The cover closes the command chamber of a diaphragm valve, takes its control line through G1/4 on top, and stops the stem at the upper end of its stroke. With its joint face as datum, it clamps a diaphragm rim 158 mm across that is free inside 118 mm and has a bead 3 mm wide and 3.6 mm high at 62.5 mm radius; twelve M8 screws on a 144 mm circle run in 11 mm steel sleeves that stand 11 mm high; the stem's disc, flat to 80 mm across, must stop at 26 mm, with the shaft's tip then at 42.5 mm. Water at up to 10 bar and 65 °C lifts it with 12.3 kN, or the stem pushes on the stop with 4.1 kN; 5,000 a year, at most 100 mm high.

Pressure is best held by a dome, here with a 91 mm outer radius and a 3.6 mm wall: 1 MPa × 87.4 / (2 × 3.6) is 12 MPa away from edges and corners. PA6-GF30 is moulded along the axis with every hole cored, and only the control port is tapped.

Eight ribs, 3 mm thick, stop the disc. They touch it over about 400 mm², so 4.1 kN gives 10 MPa. Smaller webs brace the skirt.

The flange is 11 mm high, level with the sleeves, so the screws clamp steel and the rubber's squeeze stays set. It is cored from the joint side, with a 16 mm boss round each screw. The holes are 0.6 mm wider than the sleeves, for the scatter of moulded bolt circles.

A groove 2.5 mm wide squeezes the diaphragm's bead from the sides. The port's boss ends 46 mm up, 3.5 mm above the shaft's tip.

CAD program (CadQuery, mm):

```python
"""Cover."""

import math

import cadquery as cq

RIM_Z = 319
TOP_Z = 378
WALL, WEB = 4.1, 2.4  # walls and webs of the actuator
DRAFT = 0.6
PLAY = 0.1
LEAN = math.tan(math.radians(DRAFT))
CONTROL_THREAD = 13.16
CONTROL_L = 12
FLANGE_R = 160.5 / 2
COVER_FLANGE = 11
RIM_R = 79
RIM_T = 2
COVER_H = TOP_Z - RIM_Z - RIM_T / 2
BOLTS = 12
BOLT_R = 72
DOME_R, DOME_Z, SKIRT_R, CROWN_R = 91, -50, 58.5, 25.5
DOME_WALL = 3.6
WAVE = [39.5, 38.5, 37, 37.5, 41.5, 46.5, 47, 44, 38.5, 35.5]  # middle radius of the cover's band over a quarter turn, from side to front
WAVE_W, WAVE_H = 7.5, 2
LIMITER_D = 11
BOLT_BOSS_D = 16
COVER_HOLE = LIMITER_D + 0.6  # room for the scatter of two moulded bolt circles
CLAMP_R = 56
ROLL_EDGE = 3
BEAD_R = 62.5
BEAD_GROOVE_W = 2.5
BEAD_GROOVE_H = 5.2
STOP_RIBS = 8
DISC_D = 92
DISC_T = 6
DISC_LIFT = 21
DISC_Z = RIM_Z + DISC_LIFT - DISC_T
DISC_TOP = DISC_Z + 2 * DISC_T


def rounded(face, *corners):
    """The sketch with each corner (u, v, radius) rounded."""
    for u, v, radius in corners:
        face = face.reset().vertices(cq.selectors.NearestToPointSelector((u, v, 0))).fillet(radius)
    return face.reset()


def revolved(*corners):
    """The solid about Z with corners (radius, z); a third number rounds that corner."""
    face = cq.Sketch().polygon([c[:2] for c in (*corners, corners[0])])
    face = rounded(face, *(c for c in corners if len(c) == 3))
    return cq.Workplane("XZ").placeSketch(face).revolve()


def ball(radius):
    """A sphere round the centre of the dome."""
    return cq.Workplane("XY", origin=(0, 0, DOME_Z)).sphere(radius)


def on_dome(foot, head):
    """The point (radius, z) where the line from foot to head leaves the dome."""
    start = cq.Vector(*foot) - cq.Vector(0, DOME_Z)
    way = (cq.Vector(*head) - cq.Vector(*foot)).normalized()
    along = start.dot(way)
    point = start + way * (math.sqrt(DOME_R**2 - start.dot(start) + along**2) - along)
    return point.x, point.y + DOME_Z


def drafted_bar(length, width, height):
    """A sharp-cornered bar from z = 0 up that widens with the draft."""
    growth = 2 * LEAN * height
    return (
        cq.Workplane("XY")
        .rect(length, width)
        .workplane(offset=height)
        .rect(length + growth, width + growth)
        .loft(ruled=True)
        .val()
    )


def webs(count, inner, outer, width, tip, root):
    """Radial webs, half a pitch off +x, that thicken from the height of their tip to that of their root."""
    web = drafted_bar(outer - inner, width, root - tip)
    return (
        cq.Workplane("XY", origin=(0, 0, tip))
        .polarArray((inner + outer) / 2, 180 / count, 360, count)
        .eachpoint(lambda loc: web.moved(loc), useLocalCoordinates=True)
    )


def bolt_cones(lower, upper, height):
    """A cone at each bolt, from z = 0 up, with its lower and upper radius."""
    cone = cq.Solid.makeCone(lower, upper, height)
    return cq.Workplane("XY").polarArray(BOLT_R, 0, 360, BOLTS).eachpoint(lambda loc: cone.moved(loc))


def channel(radius, width, depth):
    """A drafted groove round the axis, from z = 0 up."""
    mouth, floor = width / 2 + LEAN * depth / 2, width / 2 - LEAN * depth / 2
    return revolved((radius - mouth, 0), (radius + mouth, 0), (radius + floor, depth, 0.5), (radius - floor, depth, 0.5))


def flange_pockets(thickness, inner):
    """The coring of a flange from z = 0 up. It leaves a boss round each bolt, which two webs tie to the wall"""
    outer, floor = FLANGE_R - 3, thickness - WALL
    tie = drafted_bar(BOLT_BOSS_D, WEB, thickness)
    places = [
        cq.Location((0, 0, 0), (0, 0, 1), 360 * k / BOLTS)
        * cq.Location((BOLT_R - BOLT_BOSS_D / 2, side * (BOLT_BOSS_D - WEB - 1) / 2, 0))
        for k in range(BOLTS)
        for side in (-1, 1)
    ]
    return (
        revolved((inner, 0), (outer, 0), (outer - 0.2, floor), (inner + 0.1, floor))
        .cut(bolt_cones(BOLT_BOSS_D / 2, BOLT_BOSS_D / 2 + 0.15, thickness))
        .cut(cq.Workplane("XY").pushPoints(places).eachpoint(lambda loc: tie.moved(loc)))
    )


def cover_band():
    """The raised band that winds round the cover's crown; its lobes are shorter at the sides."""
    wave = 2 * (WAVE + WAVE[-2:0:-1])
    turns = [2 * math.pi * k / len(wave) for k in range(len(wave))]

    def lobes(side):
        wires = []
        for z, width in ((20, WAVE_W + 1.5), (42, WAVE_W - 1.5)):
            radii = [r + side * width / 2 for r in wave]
            points = [(r * math.cos(a), r * math.sin(a)) for r, a in zip(radii, turns)]
            wires.append(cq.Workplane("XY", origin=(0, 0, z)).spline(points, periodic=True, makeWire=True).val())
        return cq.Workplane(obj=cq.Solid.makeLoft(wires))

    return lobes(1).cut(lobes(-1)).intersect(ball(DOME_R + WAVE_H))


stop, boss, crown = DISC_TOP - RIM_Z - RIM_T / 2, CONTROL_THREAD / 2 + 4, CROWN_R - WALL

skirt_foot = (SKIRT_R + 0.5 - 1.5 * COVER_FLANGE / COVER_H, COVER_FLANGE)
skirt_top = on_dome(skirt_foot, (SKIRT_R - 1, COVER_H))
crown_foot = on_dome((CROWN_R + 0.5, COVER_FLANGE), (CROWN_R - 0.2, COVER_H))
middle = (skirt_top[0] + crown_foot[0]) / 2
half = (
    cq.Sketch()
    .segment((0, 0), (RIM_R, 0))
    .segment((FLANGE_R, 1))
    .segment((FLANGE_R - 0.2, COVER_FLANGE))
    .segment(skirt_foot)
    .segment(skirt_top)
    .arc((middle, DOME_Z + math.sqrt(DOME_R**2 - middle**2)), crown_foot)
    .segment((CROWN_R - 0.2, COVER_H))
    .segment((0, COVER_H))
    .close()
    .assemble()
)
half = rounded(
    half,
    (FLANGE_R - 0.2, COVER_FLANGE, 0.5),
    (CROWN_R - 0.2, COVER_H, 4),
    (*skirt_foot, 3),
    (*crown_foot, 4),
)

# the upper chamber
chamber = (
    revolved((0, 0), (CLAMP_R + ROLL_EDGE, 0), (CLAMP_R + 2.5, 0.5), (CLAMP_R + 2.3, 6.5), (SKIRT_R - WALL, COVER_FLANGE + 1),
             (SKIRT_R - WALL - 1, COVER_H), (0, COVER_H))
    .intersect(ball(DOME_R - DOME_WALL))
    .union(revolved((0, 0), (crown + 0.6, 0), (crown - 0.1, COVER_H - WALL, 1), (boss, COVER_H - WALL, 0.5),
                    (boss - 0.2, COVER_H - CONTROL_L), (0, COVER_H - CONTROL_L)))
    .cut(webs(STOP_RIBS, CROWN_R - 2.5, SKIRT_R, 3, stop, stop + 12))  # they stop the upper disc
    .cut(webs(2 * BOLTS, DISC_D / 2 + 5, BEAD_R, WEB, 2, stop))  # they brace the skirt
)

cover = (
    cq.Workplane("XZ")
    .placeSketch(half)
    .revolve()
    .union(cover_band())
    .cut(chamber)
    .cut(flange_pockets(COVER_FLANGE, BEAD_R + 4))
    .cut(channel(BEAD_R, BEAD_GROOVE_W, BEAD_GROOVE_H))
    .cut(bolt_cones(COVER_HOLE / 2 + PLAY, COVER_HOLE / 2, COVER_FLANGE))
    .faces(">Z")
    .workplane(origin=(0, 0, 0))
    .hole(CONTROL_THREAD)  # command port
)

result = cover
```
